A grease-filled bevel gear case drives an auger under water. A cover on each side holds a shaft bearing and keeps sand out. Distances run outward from the case's middle, along the shaft.

- Case: 100 mm bore, face at 50, 128 mm wide at the rim; four M6 threads on a 114 mm circle.
- Bearing 6007 (35 x 62 x 14), pressed on the shaft, from 48 to 62. The cover must slide over it.
- Two lip seals 32 x 52 x 7, pressed in, their open sides to the water.
- A shield turns with the shaft: its floor is at 81, and its skirt, 73.5 mm inside, reaches back to 76.
- Loads: 3 kN radial, 1.2 kN outward.
- Depth 8 m. 120 a year.

Bearing, seals and case must share one axis, so the spigot and bearing seat are turned in one holding, from S235 bar.

The spigot is 99.96 mm, a close fit in the case, with a groove for a 2.5 mm O-ring squeezed by 20%. A 10 mm flange takes four M6 screws; the outward thrust puts 300 N on each.

The 62 mm seat ends in a shoulder at 62.1, so the bearing has 0.1 mm of float and its thrust goes into solid metal. Next comes a thin web with a 40 mm bore. It backs the inner seal, since water pushes both seals inward. The 52 mm seal bore runs from 65 to the end.

Outside is a 72 mm neck that ends at 80.25. It leaves 0.75 mm to the shield's floor and skirt, a narrow, turning way for sand.

The model, in CadQuery:

```python
"""Gear cover. z is the distance from the case's middle. It slides onto its bearing, and a web backs its two seals against the water."""

import cadquery as cq

CLEAR = {3: 3.4, 4: 4.5, 5: 5.5, 6: 6.6, 8: 9, 10: 11, 12: 13.5, 16: 17}
O_GROOVE_W = 3.2
O_GAP = 2
B6007 = (35, 62, 14)
SHIELD_T = 3
SHIELD_GAP = 0.75
TUBE_FROM = 84
CASE_R = 64
CASE_HALF = 50
CASE_BORE = 100
CASE_PCD = 114
GEAR_HALF = 48
COVER_NECK_R = 36
COVER_OUT = TUBE_FROM - SHIELD_T - SHIELD_GAP
RING_FLOAT = 0.1


def half_section(points):
    """The section of a round piece through (r, z) or (r, z, chamfer), to be revolved about z."""
    out = []
    for before, here, after in zip([points[-1], *points], points, [*points[1:], points[0]]):
        p = cq.Vector(*here[:2])
        if len(here) > 2:
            out += [(p + (cq.Vector(*q[:2]) - p).normalized() * here[2]).toTuple()[:2] for q in (before, after)]
        else:
            out.append(here)
    return cq.Workplane("XZ").polyline(out).close()


def groove_d(bore):
    return bore - 2 * O_GAP


def spigot(bore, low, groove, high):
    """The side of a spigot with its O-ring's groove, going up."""
    r, floor, z0, z1 = bore / 2 - 0.02, groove_d(bore) / 2, groove - O_GROOVE_W / 2, groove + O_GROOVE_W / 2
    return [(r, low, 1), (r, z0), (floor, z0), (floor, z1), (r, z1), (r, high)]


COVER_FLANGE, COVER_LOW, COVER_RING_Y = 10, CASE_HALF - 8, CASE_HALF - 3.5
GEAR_SEAL_D = 52
GEAR_SEAL_Y = GEAR_HALF + B6007[2] + 3

seat, top, seal = B6007[1] / 2, GEAR_HALF + B6007[2] + RING_FLOAT, GEAR_SEAL_D / 2

result = (
    half_section([
        (seat, COVER_LOW, 1),
        *spigot(CASE_BORE, COVER_LOW, COVER_RING_Y, CASE_HALF),
        (CASE_R - 1, CASE_HALF),
        (CASE_R - 1, CASE_HALF + COVER_FLANGE, 1),
        (COVER_NECK_R, CASE_HALF + COVER_FLANGE),
        (COVER_NECK_R, COVER_OUT, 1),
        (seal, COVER_OUT, 0.5),
        (seal, GEAR_SEAL_Y),
        (20, GEAR_SEAL_Y),
        (20, top + 1),
        (27, top + 1),
        (27, top),
        (seat, top),
    ])
    .revolve(360, (0, 0, 0), (0, 1, 0))
    .faces(">Z")
    .workplane(origin=(0, 0, 0))
    .polarArray(CASE_PCD / 2, 45, 360, 4)
    .hole(CLEAR[6])
)
```
